The first link of a wafer robot is an open aluminium trough with a belt inside, and its lid must also carry the motor's torque, 8 N m and 12 N m at peak, from the shaft hub into the link. From the shoulder axis, with x toward the elbow, the trough's rim follows a circle of 86 mm at x = 0 and one of 56 mm at x = 140; the hub's 40 mm flange ends level with the rim and has four M3 threads on a 32 mm circle, 45 degrees off x, and the link has M3 threads at (64, −7) and (100, −9). At x = 140 a 33 mm neck turns as it comes up through the lid, and the next link sweeps past 7 mm above the rim; the room is clean and dry, and 60 are needed a year.

This lid is a drive plate, so thin sheet won't do: I mill it from 6061-T6, 5 mm thick. It follows the trough's outline and stays 2 mm below the link that sweeps over it.

All six M3 heads must be flush for the same reason. They sit in 3 mm counterbores, with 2 mm of metal under each head.

At peak the four hub screws share 12 / 0.016 = 750 N, or 188 N each. The two link screws are 36 mm apart; if they had to take the torque as a pure couple, each would see 12 / 0.036 = 333 N, or 66 MPa on its 5.0 mm² stress area. That is safe in shear, but the holes have clearance, so the screws must be tightened well to keep the joint from slipping.

A 34 mm hole leaves the turning neck 0.5 mm all round and still keeps most belt dust inside.

The model, in OpenSCAD:

```openscad
// Upper arm lid, on the shoulder axis. Its underside lies on the first link's rim, which is at z = 843, its height in the machine.

$fn = 192;
eps = 0.01;

CLEAR = 3.4;  // M3
COUNTERBORE = 6;
LINK = 140;
LINK_LID = 5;
LID_SCREW_AT = [[64, -7], [100, -9]];
UPPER_ARM_D = [86, 56];
UPPER_ARM_Z = [820, 843];
NECK_D = 33;
GRIP = 2;  // from the head's seat to the start of the thread
SINK = 3;  // depth of the counterbore

function polar(radius, angle) = [radius * cos(angle), radius * sin(angle)];

// Points on a bolt circle.
function bolt_circle(diameter, count, start = 0) =
    [for (k = [0 : count - 1]) polar(diameter / 2, start + 360 * k / count)];

HUB_SCREWS = bolt_circle(32, 4, 45);

// Clearance holes and counterbores, with the heads' seats at z = 0.
module drill(places) {
    for (p = places)
        translate(p) {
            translate([0, 0, -GRIP - eps])
                cylinder(d = CLEAR, h = GRIP + 2 * eps);
            cylinder(d = COUNTERBORE, h = SINK + eps);
        }
}

// The outline round two circles of these diameters, the second at x = centres.
module outline(first, second, centres) {
    hull() {
        circle(d = first);
        translate([centres, 0])
            circle(d = second);
    }
}

module link_lid(ds) {
    difference() {
        linear_extrude(LINK_LID)
            outline(ds[0], ds[1], LINK);
        translate([LINK, 0, -eps])
            cylinder(d = NECK_D + 1, h = LINK_LID + 2 * eps);
        translate([0, 0, GRIP])
            drill(LID_SCREW_AT);
    }
}

translate([0, 0, UPPER_ARM_Z[1]])
    difference() {
        link_lid(UPPER_ARM_D);
        translate([0, 0, GRIP])
            drill(HUB_SCREWS);
    }
```
